The power switch of a toy quadcopter sits on a board high above the belly, and a child must reach it from below with a fingertip. Make the piece between the two.

Take the belly's outer face as zero, up as positive. The floor is 0.8 thick with a round hole of 4.7. The switch's stem points down on the same axis: 2.8 across, its end at 22.0. It moves up 1.5 at full stroke and latches at 1.0. The stem is free for 4 mm below the switch body. Around the axis there is a clear shaft 6.4 wide.

The button must still stand out when fully pressed, and must not drop out of the toy if it comes off the stem, since small loose parts are a hazard. It may touch neither the hole nor the floor in normal use. Expect pushes of 10 N, in a dry room. Yearly need: 100,000.

Reach decides the length. The tip stands 2.1 mm below the belly at rest, so that 0.6 mm is left after the full 1.5 mm stroke. With a 2 mm socket over the stem, the button is 26.1 mm long.

ABS is stiff enough for a slim key cap and keeps a push fit; the socket is 2.75 mm for the 2.8 mm stem. The stem's end bears on a ledge only 0.1 mm wide, about 0.8 mm²; at 10 N that is 12 MPa, which ABS stands.

The tip is 4.2 mm across, which leaves 0.25 mm all round in the hole. Just inside the floor sits a 5.6 mm collar. It clears the floor by 0.4 mm in use, but cannot pass the hole, so a loose button stays trapped between floor and stem. The shank is hollow, to avoid a thick section that would sink. One core pin forms the hollow, and the mould parts under the collar.

CAD program (CadQuery, mm):

```python
"""Power button."""

import math
import cadquery as cq

DRAFT = 0.6  # degrees, on walls and bosses
WALL = 0.8
FLOOR_Z = 7
PRESS = 0.05
BOARD_Z = 37.5
SWITCH_H = 4.5
STEM_D = 2.8
STEM_OUT = 4
STROKE = 1.5
BUTTON_D = 4.2
BUTTON_WALL = 0.9
BUTTON_GRIP = 2
COLLAR_D, COLLAR_GAP, OVERTRAVEL = 5.6, 0.4, 0.6  # the button's collar clears the floor, and its tip stands proud at full stroke


def lean(height, angle=DRAFT):
    return abs(height) * math.tan(math.radians(angle))


def turned(profile):
    """A body of revolution about the Z axis, from its (radius, height) corners."""
    return cq.Workplane("XZ").polyline(profile).close().revolve(360, (0, 0, 0), (0, 1, 0))


STEM_END = BOARD_Z - SWITCH_H - STEM_OUT
BUTTON_Z = FLOOR_Z - STROKE - OVERTRAVEL
BUTTON_L = STEM_END + BUTTON_GRIP - BUTTON_Z
COLLAR_Z = FLOOR_Z + WALL + COLLAR_GAP - BUTTON_Z


def make_power_button():
    """A long key cap on the switch's stem; its collar keeps it inside the floor.
    Its tip is at z = 0, which at rest lies 2.1 below the belly's outer face; FLOOR_Z and BOARD_Z count from the toy's own zero, 7 below that face."""
    seat, bore = BUTTON_L - BUTTON_GRIP, (STEM_D - PRESS) / 2
    collar_top = COLLAR_Z + BUTTON_WALL
    sleeve = STEM_D / 2 + BUTTON_WALL
    button = turned([
        (0, 0),
        (BUTTON_D / 2 - lean(COLLAR_Z), 0),
        (BUTTON_D / 2, COLLAR_Z),
        (COLLAR_D / 2, COLLAR_Z),
        (COLLAR_D / 2 - lean(BUTTON_WALL), collar_top),
        (sleeve + lean(BUTTON_L - collar_top), collar_top),
        (sleeve, BUTTON_L),
        (0, BUTTON_L),
    ])
    button = button.edges("<Z").fillet(0.6)
    socket = turned([
        (0, BUTTON_L),
        (bore + 0.2, BUTTON_L),
        (bore, BUTTON_L - 0.3),
        (bore, seat),
        (bore - 0.1, seat),
        (bore - 0.1 - lean(seat), BUTTON_WALL),
        (0, BUTTON_WALL),
    ])
    return button.cut(socket)


result = make_power_button()
```
